Design the insulating base of a plug-in octal relay. It carries eight tubular pins of 2.38 mm on a 17.45 mm circle, the first 22.5° from the key, reaching 10.5 mm below its underside; a 3.2 mm bead on each bears against that underside, and their upper ends are flared to 3.3 mm. The mating socket has a central bore of 8.4 mm with a key slot 2.6 mm wide, reaching 5.4 mm from the axis, and the relay must enter one way only, with the key engaged before the pins. On top sits a steel plate whose round collar, 27.4 mm in bore and 2 mm high, must be held for good against a 65 N pull. The pins are soldered after fitting and carry up to 17 A at 120 V AC, and up to 10 A at 240 V AC or 28 V DC. Yearly need: 100,000.

Soldering heats the pins in place, so the base is compression moulded from phenolic, which does not soften. Phenolic is brittle, so nothing on it snaps or flexes.

The flange is 32.5 mm across and 2.8 mm thick. Its pin holes are 2.48 mm, countersunk to 3.3 mm for the flares. The post is 8 mm in diameter and 15 mm long. Its key is 2.2 mm wide and ends 1.5 mm short of the tip, so it enters the slot 3 mm before the pins reach their holes. A tapered core hollows the post and keeps its wall near that of the spigot.

On top, a 27.2 mm spigot with a 1.8 mm wall stands 3 mm high inside the plate's collar. Four flats undercut its root by 0.5 mm at 25°. The steel collar is pressed 0.6 mm inward, into them, which stops both lifting and turning. Two side jaws in the mould form the flats. The spigot is 0.2 mm narrower than the collar's bore, because with no clearance one moulded slightly large would jam or crack as the collar goes on.

The part in build123d (millimetres):

```python
"""Plug."""

from math import cos, radians, sin
from build123d import *

DRAFT = 0.7
FIT = 0.1
PIN_CIRCLE = 17.45
PIN_D = 2.38
FLARE_D = 3.3
POST_D, POST_L, KEY_W, KEY_R = 8, 15, 2.2, 5.2
PINS = [(-PIN_CIRCLE / 2 * sin(radians(22.5 + 45 * k)), PIN_CIRCLE / 2 * cos(radians(22.5 + 45 * k))) for k in range(8)]
PLUG_D = 32.5
PLUG_T = 2.8
SPIGOT_H = 3
SPIGOT_WALL = 1.8
PLUG_FLAT = 0.3
COLLAR_D = 27.4  # bore of the plate's collar
SPIGOT_D = COLLAR_D - 2 * FIT  # the collar must go on without force
CRIMP_DEPTH, CRIMP_ANGLE = 0.5, 25


def level(z):
    return Plane.XY.offset(z)


def spigot(diameter, height, flats=True):
    """Four flats undercut its root, and the base plate's collar is pressed into them"""
    with BuildPart() as form:
        with BuildSketch():
            Circle(diameter / 2)
        extrude(amount=height)
        if flats:
            with BuildSketch():
                Rectangle(diameter - 2 * CRIMP_DEPTH, diameter - 2 * CRIMP_DEPTH, rotation=45)
            extrude(amount=height, taper=-CRIMP_ANGLE, mode=Mode.INTERSECT)
    return form.part


with BuildPart() as plug:
    with BuildSketch():
        Circle(PLUG_D / 2)
    extrude(amount=PLUG_T)
    fillet(plug.edges().sort_by(Axis.Z)[0], 0.6)
    with Locations((0, -PLUG_D / 2)):  # small flat on the rim
        Box(PLUG_D, 2 * PLUG_FLAT, 2 * PLUG_T, mode=Mode.SUBTRACT)
    with Locations((0, 0, PLUG_T)):
        add(spigot(SPIGOT_D, SPIGOT_H))
    with BuildSketch(level(PLUG_T)):
        Circle(SPIGOT_D / 2 - SPIGOT_WALL)
    extrude(amount=SPIGOT_H, mode=Mode.SUBTRACT)
    with Locations((0, -SPIGOT_D / 2, PLUG_T + SPIGOT_H)):  # index notch
        Box(3, 3 * SPIGOT_WALL, 2, mode=Mode.SUBTRACT)
    with BuildSketch():
        Circle(POST_D / 2)
    extrude(amount=-POST_L, taper=DRAFT)
    fillet(plug.edges().sort_by(Axis.Z)[0], 1)
    with BuildSketch():
        Rectangle(KEY_W, KEY_R, align=(Align.CENTER, Align.MIN))
    extrude(amount=1.5 - POST_L, taper=DRAFT)
    with BuildSketch(level(PLUG_T)):  # coring
        Circle(POST_D / 2 - SPIGOT_WALL)
    extrude(amount=-POST_L, taper=2 * DRAFT, mode=Mode.SUBTRACT)
    with Locations(level(PLUG_T)), Locations(PINS):
        CounterSinkHole((PIN_D + FIT) / 2, FLARE_D / 2, PLUG_T, counter_sink_angle=90)

result = plug.part
```
